Background: this part holds the handlebar of a toddler's ride-on and is bolted on by the buyer. Datum: the bar's centre; distances run down the part, which leans back 12 degrees. All in mm.

- Bar: 18 across, running sideways right through, locked by a 4.5 x 25 wood screw from behind.
- Frame: a neck with a flat rear edge 30 wide (26 between its rounded corners) lies 15 ahead of the bar's centre, from 13 down to a ledge at 135.5.
- At 37, an M6 bolt comes through the neck and enters this part by 20.
- At 71, an M6 bolt from behind must reach a nut 25 inside the neck.
- At 91 and 114, the neck has 12.1 holes, 32 deep, for dowels.
- Load on the bar: 200 N fore, aft or down, also 80 off centre.
- The child's face and knees come close to the rear.
- Yearly need: 30,000.

Bending runs along the post, so it is beech with the grain lengthwise, routed from a planed 30 mm board and varnished. It tapers from 77 mm at the top, where the bar wants a long seat, to 27 mm at the foot between the knees. The 18.2 mm cross bore leaves 5.9 mm of wood in front and behind.

The upper bolt takes most of a backward pull, at most 200 x 127/90 = 280 N. Its hole, 9.5 mm wide and 22 mm deep in the front face, takes a screw-in threaded insert.

The bolt from behind has its head in a counterbore 11 mm wide and 5 mm deep, so nothing stands out toward the child. That small head is the weak spot. A one-handed 16 Nm twist over 13 mm, shared by two bolts, presses it with 12 MPa, and the pull itself adds about 2, so this needs a test.

Two 12.1 mm dowel holes, 20 mm deep, locate the post. Long edges are rounded 3 mm and the ends 8 mm.

The model, in CadQuery:

```python
"""Post. y up from the bar, z to the rear."""

from math import radians, tan
import cadquery as cq

BAR_PILOT = 3
POST_TOP = 19
POST_TOP_W = 77
POST_END_R = 8
POST_EDGE = 3
POST_FOOT, POST_FOOT_W, POST_T = 135, 27, 30
POST_BOLT, COUNTERBORE_D, COUNTERBORE_DEPTH = 71, 11, 5
NECK_BOLT = 37  # from the front through the neck; it takes the pull on the bar
POST_BORE, POST_DOWELS, POST_DOWEL_HOLE = 18.2, (91, 114), 20
M6_CLEAR = 6.6
INSERT_PILOT, INSERT_HOLE = 9.5, 22  # its hole in hardwood
POST_DOWEL_D = 12
GLUE_PLAY = 0.1
WOOD_SCREW_D = 4.5
WOOD_SCREW_L = 25
SCREW_SINK, DRILL_POINT = 0.3, 118
BAR_PILOT_DEPTH = WOOD_SCREW_L + SCREW_SINK + 0.5


def lean(height, angle):
    return height * tan(radians(angle))


def drilled(d, depth):
    """What a twist drill takes out below z = 0."""
    return (
        cq.Workplane("XZ")
        .polyline([(0, 0), (0, -depth - lean(d / 2, 90 - DRILL_POINT / 2)), (d / 2, -depth), (d / 2, 0)])
        .close()
        .revolve(360, (0, 0, 0), (0, 1, 0))
    )


front = cq.Workplane("XY", origin=(0, 0, -POST_T / 2))
rear = cq.Workplane("XY", origin=(0, 0, POST_T / 2))

post = (
    cq.Workplane("XY")
    .polyline([
        (-POST_FOOT_W / 2, -POST_FOOT),
        (POST_FOOT_W / 2, -POST_FOOT),
        (POST_TOP_W / 2, POST_TOP),
        (-POST_TOP_W / 2, POST_TOP),
    ])
    .close()
    .extrude(POST_T / 2, both=True)
    .edges("|Z")
    .fillet(POST_EDGE + 0.5)
    .faces("|Z")
    .edges()
    .fillet(POST_EDGE)
)

rounded_ends = (
    cq.Workplane("XY")
    .box(2 * POST_TOP_W, POST_TOP + POST_FOOT, POST_T)
    .edges("|X")
    .fillet(POST_END_R)
    .translate((0, (POST_TOP - POST_FOOT) / 2, 0))
)

post = (
    post.intersect(rounded_ends)
    .cut(cq.Workplane("YZ").circle(POST_BORE / 2).extrude(POST_TOP_W, both=True))
    .copyWorkplane(rear)
    .pushPoints([(0, -POST_BOLT)])
    .cboreHole(M6_CLEAR, COUNTERBORE_D, COUNTERBORE_DEPTH)
    .copyWorkplane(front)
    .pushPoints([(0, -NECK_BOLT)])
    .circle(INSERT_PILOT / 2)
    .cutBlind(INSERT_HOLE)
    .copyWorkplane(front)
    .pushPoints([(0, -below) for below in POST_DOWELS])
    .circle((POST_DOWEL_D + GLUE_PLAY) / 2)
    .cutBlind(POST_DOWEL_HOLE)
    .copyWorkplane(rear)
    .pushPoints([(0, 0)])
    .cskHole(WOOD_SCREW_D, 2 * (WOOD_SCREW_D + SCREW_SINK), 90, depth=POST_T / 2)
    .cut(drilled(BAR_PILOT, BAR_PILOT_DEPTH).translate((0, 0, POST_T / 2)))
)

result = post
```
